Below the door opening of a laboratory refrigerator, a cross-piece must fill the 540 mm between the side sheets' front flanges, flush with their faces. Heights are from the floor: its face ends at 132 mm, where a plastic trim hooks over the edge with a barb 1.1 mm behind the face; the door gasket's magnet lies from 125 to 134 mm; and the cabinet's bottom sheet turns up 1 mm behind the face, as far as 112 mm. A toe grille, whose back edge is 0.5 mm ahead of the face, rests on it at 101.2 mm, held by three 3.5 mm tapping screws from above, on the centreline and 246 mm to each side, 7 mm ahead of the face; it is wiped with detergent or 70% ethanol, and 1,000 are needed a year.

One strip with one bend does both jobs: an upright face for the gasket, and a 13 mm flange pointing forward for the grille. It is DC01 steel because the magnet has to hold on it, and 7 of the magnet's 9 mm lie over the face.

The 1.0 mm gauge follows from the neighbours. It fills the space between the face and the bottom sheet's flange, and it lets the trim's barb catch, but at 1.1 mm only just: bare steel leaves 0.1 mm to spare, and about 0.07 mm of powder on the back leaves 0.03 mm. The sheet's thickness tolerance can use that up, so the trim's designer is asked to move the barb to 1.3 mm behind the face, which leaves 0.23 mm over the powder. Face and flange overlap by about 10 mm of flat metal, enough for spot welds. The ends butt against the side flanges, so the gasket meets no step.

The three pilot holes are 2.8 mm. At 7 mm from the face they have 4.6 mm of metal to the flange's edge, and 5.2 mm to the bend. An inner radius of 1 mm, like the gauge, would start 1 mm ahead of the face, and the grille's back edge, 0.5 mm ahead, would ride 0.13 mm up it. So the inner radius is 0.4 mm, which clears that edge by 0.1 mm and lets the grille lie flat. DC01 of this gauge takes so tight a fold without cracking, but it needs a sharp punch that presses the sheet to the bottom of the die. The blank is laser-cut and folded, then powder-coated after welding, so that the coat also covers the joints.

The model, in build123d, is of the strip alone:

```python
"""Sill."""

from itertools import pairwise
from build123d import *

PANEL = 0.8
STIFF = 1.0
BEND_R = 0.4  # inside the bend, clear of the grille's back edge
WIDTH = 600
WALL = 46
FACE = 30
Z_FLOOR = 148
X_OUT = WIDTH / 2
BREAKER = WALL - FACE
GRILLE_TOP = 102
PILOT = 2.8
GRILLE_SCREWS = [(x, -7, GRILLE_TOP - PANEL) for x in (-246, 0, 246)]
Z = Vector(0, 0, 1)
CUT = Mode.SUBTRACT


def at(point, way, back=0):
    """A place whose z points along way, so far forward along it from the point, or back if negative."""
    return Plane(Vector(point) + way * back, z_dir=way).location


def holes(points, way, d, reach=5):
    """Round holes that reach so far to both sides of each point."""
    with Locations(*[at(p, way) for p in points]):
        Cylinder(d / 2, 2 * reach, mode=CUT)


def bent(plane, points, t, span, r=None):
    """A bent strip of sheet: the points follow one face, and the metal lies to their left."""
    face = [Vector(p) for p in points]
    left = [(b - a).normalized().rotate(Axis.Z, 90) for a, b in pairwise(face)]
    back = [p + (a + b) * t / (1 + a.dot(b)) for p, a, b in zip(face, left[:1] + left, left + left[-1:])]
    way = Vector(*map(abs, plane.z_dir))
    with BuildPart() as strip:
        with BuildSketch(Plane(way * min(span), plane.x_dir, plane.z_dir)) as section:
            Polygon(*face, *back[::-1], align=None)
            for p, q, (a, b) in zip(face[1:], back[1:], pairwise(left)):
                inner, outer = (q, p) if a.cross(b).Z > 0 else (p, q)
                fillet(section.vertices().sort_by_distance(inner)[0], r or t)
                fillet(section.vertices().sort_by_distance(outer)[0], (r or t) + t)
        extrude(amount=abs(span[1] - span[0]), dir=way)
    return strip.part


z = GRILLE_TOP - PANEL
with BuildPart() as p:
    add(bent(Plane.YZ, [(0, Z_FLOOR - BREAKER), (0, z), (-13, z)], STIFF, (FACE - X_OUT, X_OUT - FACE), BEND_R))
    holes(GRILLE_SCREWS, Z, PILOT)

result = p.part
```
